Four data cables, each 4.6 mm across, run together in a braided sleeve and must part into four separate branches. Inside the sleeve they stand in a diamond, 3.8 mm from its axis, and sleeve and cables together measure about 12.4. This part holds the sleeve's end, keeps the cables apart where they leave and lets none of them bend tighter than 23 mm radius inside it. The cables pass through uncut, and their pairs must not be crushed. It hangs free in a rack, indoors at 0 to 70 °C, and gets handled and tugged. One goes on each cable set, 100,000 sets a year.

The cables are already in place and can't be threaded through tight holes, so I mould the block over them, in soft TPE and at low pressure to spare the pairs. The mould parts through the cables' common plane.

The legs leave in a row, 8 mm apart, with 3.4 of material between them. The outer ones shift sideways by 8.2 mm. Over a run of 34 mm, even a plain cubic S-curve bends no tighter than about 34² / (6 x 8.2) = 23.5 mm, inside the limit. With 10 mm to hold the sleeve and 7 mm of straight exit, the block is 51 long.

Outside it follows the legs, from 14.4 square at the sleeve, with 1 mm of wall, to 33.5 x 13 at its widest. A flat 4 mm long there takes the gate. It then tapers to 31 x 9, and both end rims are rounded by 0.6.

The part in FreeCAD (millimetres):

```python
"""Splitter."""

import math

import FreeCAD as App
import Part
from FreeCAD import Vector

LEG_D = 4.6
SPLITTER = [(0, 14.4, 14.4, 4.5), (12, 17, 14.4, 4), (24, 25.5, 14, 3.2), (35.5, 33.5, 13, 2.5)]
SPLITTER_END, SPLITTER_RIM_R = (51, 31, 9, 2), 0.6
GATE_LAND = 4  # a flat for the gate at the widest place
OUTLETS = [12, 4, -4, -12]
SLEEVE_DEPTH, SLEEVE_SPREAD, FAN_END = 10, 3.8, 44

X_AXIS = Vector(1, 0, 0)


def fan(leg):
    """A leg's way through the splitter: the four stand in a diamond in the sleeve and leave in a row."""
    y, z = [(SLEEVE_SPREAD, 0), (0, -SLEEVE_SPREAD), (0, SLEEVE_SPREAD), (-SLEEVE_SPREAD, 0)][leg]
    return Vector(SLEEVE_DEPTH, y, z), Vector(FAN_END, OUTLETS[leg], 0)


def splitter_bores():
    sleeve = Part.makeCylinder(
        (2 * SLEEVE_SPREAD + LEG_D + 0.2) / 2, SLEEVE_DEPTH + 20, Vector(-20, 0, 0), X_AXIS
    )
    bores = []
    for leg in range(4):
        start, straight = fan(leg)
        curve = Part.BSplineCurve()
        curve.interpolate(Points=[start, straight], InitialTangent=X_AXIS, FinalTangent=X_AXIS)
        path = Part.Wire([curve.toShape(), Part.makeLine(straight, straight + X_AXIS * 30)])
        profile = Part.Wire([Part.makeCircle(LEG_D / 2, start, X_AXIS)])
        bores.append(path.makePipeShell([profile], True, False))
    return sleeve.multiFuse(bores)


def section(x, width, thickness, radius):
    arcs = []
    for side_y, side_z, angle in [(-1, -1, 180), (1, -1, 270), (1, 1, 0), (-1, 1, 90)]:
        center = Vector(x, side_y * (width / 2 - radius), side_z * (thickness / 2 - radius))
        points = []
        for a in (angle, angle + 45, angle + 90):
            a = math.radians(a)
            points.append(center + Vector(0, radius * math.cos(a), radius * math.sin(a)))
        arcs.append(Part.Arc(*points))
    edges = []
    for arc, following in zip(arcs, arcs[1:] + arcs[:1]):
        edges.append(Part.makeLine(arc.EndPoint, following.StartPoint))
        edges.append(following.toShape())
    return Part.Wire(edges)


def loft(rows):
    return Part.makeLoft([section(*row) for row in rows], True, False, False, 8)


land = (SPLITTER[-1][0] + GATE_LAND, *SPLITTER[-1][1:])
body = loft(SPLITTER).fuse(loft((SPLITTER[-1], land))).fuse(loft((land, SPLITTER_END)))
rims = [
    edge
    for edge in body.Edges
    if min(abs(edge.CenterOfMass.x - x) for x in (SPLITTER[0][0], SPLITTER_END[0])) < 1e-3
]
result = body.makeFillet(SPLITTER_RIM_R, rims).cut(splitter_bores())
Part.show(result)
```
